A plastic blade swings 90° in the chamber of a rotary air drive, and this seal closes its three free edges against 8 bar from either side and softens its landing at each end. From the shaft's axis and the chamber's middle, the blade runs from a 17 mm hub to radius 16.3 mm, is 4.1 mm thick at the hub and 3.3 at the tip, about 23 mm long, and has two 2.5 mm holes at radius 12.5 mm, 10 mm apart. Around it lie a greased 36 mm bore, widened by 0.3 mm in radius over the 3 mm either side of the middle, and end walls at ±13.3 mm with 1.5 mm corners; flat stop faces stand 6 mm from the blade's mid-plane at the ends of the swing, where up to 2.7 N m presses on them. Make 8,000 a year.

Low friction matters as much as tightness, so only thin lips rub. TPU is moulded over the blade as a 5.4 mm jacket that stays 0.25 mm clear of the end walls. It runs through the blade's holes and so cannot peel off.

- One lip on each side, 2 mm long, narrows from 0.8 to 0.6 mm. The bore bends it by 0.2 mm and the end walls by 0.3. Air in the recess behind it presses it outward.
- A crown fills the widened middle of the bore, and the lip's round corners follow the chamber's.
- A bumper 15 x 4 mm at its base stands on each side, 12 mm over the pair. It reaches 1.3 mm beyond the lips, so they are not struck. At radius 12.5 mm it takes up to 2.7 / 0.0125 = 216 N.
- Parting line and gate lie between the lips, away from the sealing edges.

The model, in CadQuery:

```python
"""Vane seal. Polyurethane jacket, moulded over the blade and drawn free: a lip and a bumper on each side."""

from math import sqrt
import cadquery as cq

BORE_D, CHAMBER_L, HUB_D = 36, 26.6, 17
MOUTH_LEAD, CORNER_R = (0.3, 3), 1.5                # lead-in of each half and the chamber's corner; the seals follow both
HUB_L = 26.1                                        # its ends stay on the shaft seals' axial lips through the rotor's end play
MIDDLE_D = 11
BLADE_R, BLADE_L, BLADE_T, BLADE_DRAFT = 16.3, 23.2, 4.4, 3
BLADE_ROOT_R = 1.4                                  # the blade thickens toward the hub and runs into it in this radius
ANCHOR_D, ANCHOR_R, ANCHOR_PITCH = 2.5, 12.5, 10    # holes that key the seal to the blade
JACKET_T, JACKET_PLAY, LIPS_T = 5.4, 0.25, 9.4      # between its lips the jacket clears the walls
LIP_W, LIP_ROOT = 0.6, 0.8                          # thickness at tip and root
BORE_BEND, LIP_BEND = 0.2, 0.3                      # how far the bore bends a lip, and how far the end walls do
BUMPER_T, BUMPER_SIZE = 12, (4, 15)
WALL_Z = CHAMBER_L / 2


def vane_body():
    """Hub and blade; the blade points along X."""
    section = cq.Sketch().rect(BLADE_T, BLADE_L).vertices().fillet(BLADE_T / 4)
    blade = (
        cq.Workplane("YZ", origin=(MIDDLE_D / 2, 0, 0))
        .placeSketch(section)
        .extrude(BLADE_R - MIDDLE_D / 2, taper=BLADE_DRAFT)
    )
    root = cq.selectors.BoxSelector(
        (HUB_D / 2 - 1, -BLADE_T, -BLADE_L / 2), (HUB_D / 2 + 1, BLADE_T, BLADE_L / 2)
    )
    return cq.Workplane("XY").cylinder(HUB_L, HUB_D / 2).union(blade).edges(root).fillet(BLADE_ROOT_R)


def make_vane():
    """Glass-filled polyester, moulded round the shaft's flats."""
    anchors = (
        cq.Workplane("XZ", origin=(ANCHOR_R, 0, 0))
        .pushPoints([(0, -ANCHOR_PITCH / 2), (0, ANCHOR_PITCH / 2)])
        .circle(ANCHOR_D / 2)
        .extrude(BLADE_T, both=True)
    )
    return vane_body().cut(anchors)


def seal_outline(y, tip, end, corner):
    """The chamber's section for a seal, from the axis out to tip and along it to both ends, with a crown that fills the lead-ins."""
    rise, run = MOUTH_LEAD
    return (
        cq.Workplane("XZ")
        .workplane(offset=y)
        .moveTo(0, -end)
        .lineTo(tip - corner, -end)
        .tangentArcPoint((tip, corner - end), relative=False)
        .lineTo(tip, -run)
        .lineTo(tip + rise, 0)
        .lineTo(tip, run)
        .lineTo(tip, end - corner)
        .tangentArcPoint((tip - corner, end), relative=False)
        .lineTo(0, end)
        .close()
        .val()
    )


def lip_tip(lips_t):
    """How far out two lips reach that stand lips_t apart in the bore."""
    return sqrt((BORE_D / 2 + BORE_BEND) ** 2 - (lips_t / 2) ** 2)


tip, lip_z, jacket_z, corner = lip_tip(LIPS_T), WALL_Z + LIP_BEND, WALL_Z - JACKET_PLAY, CORNER_R + BORE_BEND
sections = ((-LIPS_T / 2, lip_z), (-JACKET_T / 2, jacket_z), (JACKET_T / 2, jacket_z), (LIPS_T / 2, lip_z))
seal = cq.Workplane(obj=cq.Solid.makeLoft([seal_outline(y, tip, end, corner) for y, end in sections], True))

# the air presses the lip outward from this recess
recess_sections = ((JACKET_T / 2, jacket_z, LIP_ROOT), (LIPS_T / 2, lip_z, LIP_W))
recess = cq.Workplane(
    obj=cq.Solid.makeLoft(
        [seal_outline(y, tip - wall, end - wall, corner - wall) for y, end, wall in recess_sections], True
    )
)
bumper = (
    cq.Workplane("XZ", origin=(ANCHOR_R, -JACKET_T / 2, 0))
    .slot2D(BUMPER_SIZE[1], BUMPER_SIZE[0], 90)
    .extrude((BUMPER_T - JACKET_T) / 2, taper=10)
)

result = (
    seal.cut(recess)
    .union(bumper)
    .cut(recess.mirror("XZ"))
    .union(bumper.mirror("XZ"))
    .cut(cq.Workplane("XY").cylinder(2 * CHAMBER_L, HUB_D / 2))
    .cut(make_vane())
)
```
